We need 50,000 adjusting nuts a year for a pipe wrench. A thumb, often wet or gloved, rolls the nut to move a jaw, and the nut then holds the jaw's pull.

All sizes are from the nut's centre on the shank's axis. The shank is a flat bar 19 mm thick, threaded on its two narrow edges: right hand, pitch 5, 32 mm over the crests, 27 mm at the rounded roots, 15° flanks, groove 2.9 mm wide at the crest. Two iron faces trap the nut, each 14.25 mm from the centre and crowned, so that the nut can tilt 3° with the shank. Around it the room is 50 mm in diameter. The frame's rim stands 24 mm from the axis, and the wrench lies on that rim, so the nut must stay inside it. The pull is 22 kN in use and 160 kN at proof. Grit will get into the thread.

A round part with a through thread is quickest turned from bar. C45, hardened and blackened, stands the load and the wear.

At 44 mm diameter the nut stays 2 mm inside the rim. It is 27 mm wide, which leaves 1.5 mm between the iron faces for tilting. That width holds about five pitches. The shank meets them only on its two edges, over some 375 mm² of flank, so the pressure is 22,000 / 375 = 59 MPa in use and about 430 MPa at proof.

The bore is 28.4 mm and the thread 32.5 mm, with 0.3 mm of play along the axis for grit and hardening distortion. Countersunk mouths lead the shank in from either end. Two diamond-knurled bands, cut 0.4 mm deep, give the thumb its grip, with a plain groove between them.

The model, in CadQuery:

```python
"""Nut."""

from math import radians, tan
import cadquery as cq

PITCH = 5
FLANK = 15
NUT_D = 44
NUT_W = 27
NUT_CHAMFER = 1.5
NUT_GROOVE_R, NUT_GROOVE_DEPTH = 4, 0.9
KNURL_TEETH, KNURL_ANGLE, KNURL_DEPTH = 60, 30, 0.4
NUT_BORE, NUT_MAJOR, NUT_ROOT_W, NUT_SINK_D, NUT_SINK = 28.4, 32.5, 2.3, 32.8, 120


def thread_groove(root_r, open_r, root_w):
    """One turn of the thread's groove, about z."""
    low = root_w / 2
    high = low + abs(open_r - root_r) * tan(radians(FLANK))
    return (
        cq.Workplane("XZ")
        .polyline([(root_r, -low), (open_r, -high), (open_r, high), (root_r, low)])
        .close()
        .sweep(cq.Wire.makeHelix(PITCH, PITCH, root_r), isFrenet=True)
    )


band = NUT_W / 2 - 1
rim_r, sleeve_r = NUT_D / 2, NUT_D / 2 - NUT_CHAMFER
groove_h = (NUT_GROOVE_R ** 2 - (NUT_GROOVE_R - NUT_GROOVE_DEPTH) ** 2) ** 0.5

# chamfered rim with the groove between the bands
rim = (
    cq.Workplane("XZ")
    .moveTo(sleeve_r, -NUT_W / 2)
    .lineTo(rim_r, -NUT_W / 2 + NUT_CHAMFER)
    .lineTo(rim_r, -groove_h)
    .threePointArc((rim_r - NUT_GROOVE_DEPTH, 0), (rim_r, groove_h))
    .lineTo(rim_r, NUT_W / 2 - NUT_CHAMFER)
    .lineTo(sleeve_r, NUT_W / 2)
    .close()
    .revolve(360, (0, 0, 0), (0, 1, 0))
)

# thread with countersunk mouths
sleeve = cq.Workplane("XY").cylinder(NUT_W, sleeve_r)
for mouth in (">Z", "<Z"):
    sleeve = sleeve.faces(mouth).workplane().cskHole(NUT_BORE, NUT_SINK_D, NUT_SINK)
groove = thread_groove(NUT_MAJOR / 2, NUT_BORE / 2 - 0.3, NUT_ROOT_W)
for turn in range(-4, 3):
    sleeve = sleeve.cut(groove.translate((0, 0, (turn + 0.5) * PITCH)))

# diamond knurl on both bands
vee = [
    (-KNURL_DEPTH, 0),
    (KNURL_DEPTH / 2, -1.5 * KNURL_DEPTH),
    (KNURL_DEPTH / 2, 1.5 * KNURL_DEPTH),
]
for hand in (1, -1):
    tooth = (
        cq.Workplane("XY")
        .polyline(vee)
        .close()
        .extrude(band / 2, both=True)
        .rotate((0, 0, 0), (1, 0, 0), hand * KNURL_ANGLE)
        .translate((rim_r, 0, 0))
    )
    teeth = [
        tooth.translate((0, 0, side * (NUT_W - band) / 2))
        .rotate((0, 0, 0), (0, 0, 1), i * 360 / KNURL_TEETH)
        .val()
        for side in (1, -1)
        for i in range(KNURL_TEETH)
    ]
    rim = rim.cut(cq.Compound.makeCompound(teeth), clean=False)

result = rim.union(sleeve, glue=True)
```
